One roller of a dough machine can be shifted to set the sheet's thickness. This block carries an end of its shaft and slides in a window of the upright. Datum: the upright's inner face and the window's centre.

- The window is 23.3 mm long in the direction of travel and 22 mm high, with 3.5 mm corner radii, through a 13 mm wall.
- Travel is 1.3 mm, ended by the window.
- A bronze bush is pressed in from inside: 16 mm outside, 16 mm long under a flange 22 mm across and 1 mm thick. The flange's back must sit 3.5 mm inside the upright's face.
- The dough and a hard push on the hand crank together press the block with up to 410 N against the tip of an M6 screw at mid-wall.
- The shaft may also push it outward; it must not leave the window.
- The machine is wiped with a damp cloth. Two go into each of 1,500 machines, so 3,000 a year.

The travel fixes the length of the sliding part: 23.3 − 1.3 = 22 mm. Its height is 21.9 mm, which leaves 0.1 mm to slide. The corners have a 4 mm radius and so clear the window's 3.5 mm.

A round flange, 39 mm across and 3.5 mm thick, lies against the upright's inner face. It stops the block from going outward and puts the bush at the right depth. Even at the end of travel it covers the window's corners by more than 4 mm.

The material is 6061 bar. Flange and bush seat are turned, then the square is milled. About 3 mm of wall remains round the 16 mm bore, enough for the press fit. The screw's tip is flat only across the thread's core, about 4.8 mm. It presses with 410 N on 18 mm², or 23 MPa, so the aluminium needs no hard insert.

The model, in OpenSCAD:

```openscad
// Bearing block.

$fn = 96;

BUSH_D = 16;
UPRIGHT_T = 13;
BOSS_IN = 3.5;
BLOCK_W = 22;
BLOCK_R = 4;
BLOCK_PLAY = 0.1;
BLOCK_FLANGE_D = 39;
FLANGE_CHAMFER = 1.5;

eps = 0.01;

module flange() {
    r = BLOCK_FLANGE_D / 2;
    rotate_extrude()
        polygon([
            [0, -BOSS_IN],
            [r - FLANGE_CHAMFER, -BOSS_IN],
            [r, -BOSS_IN + FLANGE_CHAMFER],
            [r, 0],
            [0, 0]
        ]);
}

module upright() {
    translate([0, 0, -eps])
        linear_extrude(UPRIGHT_T + eps)
            offset(r = BLOCK_R)
                square([BLOCK_W - 2 * BLOCK_R, BLOCK_W - BLOCK_PLAY - 2 * BLOCK_R], center = true);
}

module block() {
    difference() {
        union() {
            flange();
            upright();
        }
        translate([0, 0, -BOSS_IN - eps])
            cylinder(d = BUSH_D, h = BOSS_IN + UPRIGHT_T + 2 * eps);
    }
}

block();
```
